- Covers the joint between a robot's shoulders and its turning head.
- Datum: the neck's axis, heights from the floor, y to the rear.
- Neck housing: 54 mm across, its top at 1,300, with M4 threads facing front and rear at 1,295.
- A 25 mm spindle turns inside. The part goes on over the spindle from above, past its open end.
- The head's neck is 84 mm across. A 2 mm felt ring lies between it and this part, whose top must be at 1,303.
- The back shell, its top near 1,284, has a notch 70 mm wide, open from y = −48 to a round end at y = 35. This part must hide it.
- Small screws go down into the shell at (±102, −41), where its panel's surface is at about 1,286.
- Visitors see it close up. Damp air; one a year.

Two shapes meet here: a round neck and a notch that runs forward to the shell's edge. I join an 84 mm ring to a flat 2 mm yoke and print them as one piece in PA12, then paint it. Sheet metal would need a welded ring, and a mould makes no sense for one.

The ring slips over the housing with a 54.4 mm bore. A 3 mm lip closes its top at 1,303 and leaves a 37 mm hole that clears the spindle by 6 mm; the felt lies outside the lip, on the ring's 14.8 mm wall. Two M4 screws enter from front and rear, their heads seated on 8.5 mm flats cut 1 mm deep.

The yoke spreads to 112 mm either side and covers the notch forward to its mouth at y = −48. An edge 1 mm further back would leave a strip 70 mm wide in view. Small bosses, 0.7 mm high, stand under its wing screws, so that the thin wings are held down on the panel without bending. A 2.5 mm fillet softens the corner between ring and yoke.

The model, in CadQuery:

```python
"""Collar. The ring under the neck, with the flat yoke that covers the shell's notch."""

import cadquery as cq

CLEAR = {3: 3.4, 4: 4.5, 5: 5.5, 6: 6.6, 8: 9, 10: 11}  # clearance holes by thread
PLATE = 6
SHEET = 3
BARREL_D = 54
LIP_D = 37
PILLAR_Y = -33
PILLAR_W = 40
TOP_PLATE_Z = 1226
PILLAR_FRONT = PILLAR_Y - PILLAR_W / 2
TOP_Z = 1284
SEAM_T = 8
SEAM_Y = PILLAR_FRONT - SHEET
BACK_RIM = SEAM_Y + SEAM_T
NECK_Z = TOP_PLATE_Z + PLATE
NECK_L = 68
NECK_D = 84
COLLAR_Z = 1287
COLLAR_TOP = 1303
COLLAR_SCREW_Z = 1295
COLLAR_T = 2
WING_X = 102
WING_Y = -41


def pair(x, y=0):
    return [(x, y), (-x, y)]


def rod(d, z0, z1, places=((0, 0),)):
    return cq.Workplane("XY", origin=(0, 0, z0)).pushPoints(places).circle(d / 2).extrude(z1 - z0)


part = (
    cq.Workplane("XY", origin=(0, 0, COLLAR_Z))
    .polyline([(-112, BACK_RIM), (112, BACK_RIM), (112, BACK_RIM + 9), (46, -4), (-46, -4), (-112, BACK_RIM + 9)])
    .close()
    .extrude(COLLAR_T)
    .union(rod(NECK_D + 6, COLLAR_Z, COLLAR_Z + COLLAR_T))
    .union(rod(NECK_D, COLLAR_Z, COLLAR_TOP))
)
part = (
    part.edges("%CIRCLE")
    .filter(lambda e: abs(e.Center().z - COLLAR_Z - COLLAR_T) < 0.01 and abs(e.radius() - NECK_D / 2) < 0.01)
    .fillet(2.5)
)
part = (
    part.union(rod(6.5, COLLAR_Z - 0.7, COLLAR_Z, pair(WING_X, WING_Y)))  # bears on the back panel
    .cut(rod(CLEAR[3], TOP_Z, COLLAR_TOP, pair(WING_X, WING_Y)))
    .cut(rod(BARREL_D + 0.4, COLLAR_Z, NECK_Z + NECK_L))
    .cut(rod(LIP_D, COLLAR_Z, COLLAR_TOP))
    .cut(cq.Workplane("XZ", origin=(0, 0, COLLAR_SCREW_Z)).circle(CLEAR[4] / 2).extrude(NECK_D, both=True))
)
for way in (1, -1):
    seat = cq.Workplane("XZ", origin=(0, way * (NECK_D / 2 - 1), COLLAR_SCREW_Z))
    part = part.cut(seat.circle(8.5 / 2).extrude(-way * (NECK_D / 2 + 1)))

result = part
```
